Between an upright leg and a leaning outer leg of a brick clamp's jaw, right under the top plate, we need a member that brings the outer leg's moment inward to the slide that carries it.

Datum is the outer face of the upright leg's 8 mm web, at the top plate's underside. The outer leg's web leans by 14°, away from the datum as it goes down. At 40 mm below the plate its near face is 155 mm away. The legs' flanges leave a clear depth of 90 mm, measured 80 mm below the plate.

The outer leg brings about 7 kNm, which acts here as torsion along the member. There are two such bays in each of two jaws, and 40 clamps a year.

The whole 7 kNm goes through this short piece as torsion, so it has to be a tube. In 80 × 80 × 5 mm hollow section the shear stress is 7,000,000 / (2 × 75 × 75 × 5) = 124 MPa, acceptable in S355.

One end is square and meets the upright web. The other is mitred by 14° to lie flat on the leaning web, so that the weld has an even gap all round. The tube is 155 mm long at its middle, about 145 along the top and 165 along the bottom.

Both cuts are made on the saw. The piece is then welded to the two webs and to the top plate above it.

The model, in OpenSCAD:

```openscad
// End jaw beam. The origin is the centre of its square end, on the upright web and 40 mm below the top plate; +z runs along the tube to the leaning web, +y is up.

$fn = 96;

core_h = 60;
jaw_rail_h = 50;
leg_web_t = 8;
leg_high = 720;
leg_low = core_h + jaw_rail_h;
inner_leg_x = 245;
outer_leg_x = 550;
leg_splay = 14;
jaw_beam_w = 80;
jaw_beam_h = 80;
jaw_beam_wall = 5;
jaw_beam_r = 10;
jaw_beam_z = leg_high - jaw_beam_h / 2;
jaw_beam_x = inner_leg_x + leg_web_t / 2;
length = outer_leg_x - leg_web_t / 2 * cos(leg_splay)
    - (jaw_beam_z - leg_low) * tan(leg_splay) - jaw_beam_x;

module rounded_rectangle(w, h, r) {
    offset(r = r)
        square([w - 2 * r, h - 2 * r], center = true);
}

// Section of a rectangular tube.
module hollow(w, h, wall, r) {
    difference() {
        rounded_rectangle(w, h, r);
        rounded_rectangle(w - 2 * wall, h - 2 * wall, r - wall);
    }
}

difference() {
    linear_extrude(height = length + jaw_beam_h)
        hollow(jaw_beam_w, jaw_beam_h, jaw_beam_wall, jaw_beam_r);

    // Slanted end, along the leaning web
    translate([0, 0, length])
        rotate([-leg_splay, 0, 0])
            translate([-1.5 * jaw_beam_w, -1.5 * jaw_beam_h, 0])
                cube([3 * jaw_beam_w, 3 * jaw_beam_h, 3 * jaw_beam_h]);
}
```
